The front bearing of a servo motor fixes the shaft lengthwise, so its outer ring may neither shift nor creep round in its aluminium seat. This part holds it. Sizes are from the bearing's front face, forward.
- Outer ring: 47 mm outside, standing 0.2 mm proud of the floor round it.
- The floor has four M3 threads on a 56 mm circle, 90° apart, and lies in a round recess 68.4 mm across.
- A circlip on the shaft turns in front of the bearing and sweeps 28 mm.
- The ring pushes forward with up to 350 N: 200 N from the machine and 150 N of preload.
- A coupling hub may turn close in front. Stay within 3.5 mm, fastenings included.
- It sees splashing water and about 115 °C.
- Make 12,000 a year.

The 350 N is under 90 N a screw, so stiffness matters more than strength: the plate has to press on the ring across the 0.2 mm gap and stay pressed. I use 3 mm S355, stamped as a flat ring, tumbled, and zinc plated against splash.

The outside is 68 mm, which drops into the recess with 0.2 mm all round. The bore is 41 mm. That overlaps the bearing's outer ring by 3 mm, of which the ring's 1 mm corner radius leaves a flat band about 2 mm wide to press on, and keeps well clear of the turning circlip.

The screws pull 4.5 mm outside the edge of the bearing. Because the ring stands proud, the plate meets it before the floor, so the screw force goes into the bearing.

Heads may not stand out toward the hub, so the four 3.4 mm holes have 90° countersinks, 6.72 mm wide, coined in the press. They are about 1.7 mm deep, which leaves 1.3 mm of straight hole beneath.

The part in FreeCAD (millimetres):

```python
"""Keeper plate."""

import FreeCAD as App
import Part
from FreeCAD import Vector

KEEPER_D = 68
KEEPER_BORE = 41
KEEPER_T = 3
KEEPER_SCREW_R = 28
COUNTERSINK_D = 6.72
KEEPER_SCREWS = [(KEEPER_SCREW_R, 0), (0, KEEPER_SCREW_R), (-KEEPER_SCREW_R, 0), (0, -KEEPER_SCREW_R)]
M3_CLEAR = 3.4

keeper = Part.makeCylinder(KEEPER_D / 2, KEEPER_T)
keeper = keeper.cut(Part.makeCylinder(KEEPER_BORE / 2, KEEPER_T))

# 90 degree countersink: as deep as the radius grows
sink_depth = (COUNTERSINK_D - M3_CLEAR) / 2
for x, y in KEEPER_SCREWS:
    hole = Part.makeCylinder(M3_CLEAR / 2, KEEPER_T, Vector(x, y, 0))
    sink = Part.makeCone(M3_CLEAR / 2, COUNTERSINK_D / 2, sink_depth, Vector(x, y, KEEPER_T - sink_depth))
    keeper = keeper.cut(hole).cut(sink)

result = keeper
Part.show(result)
```
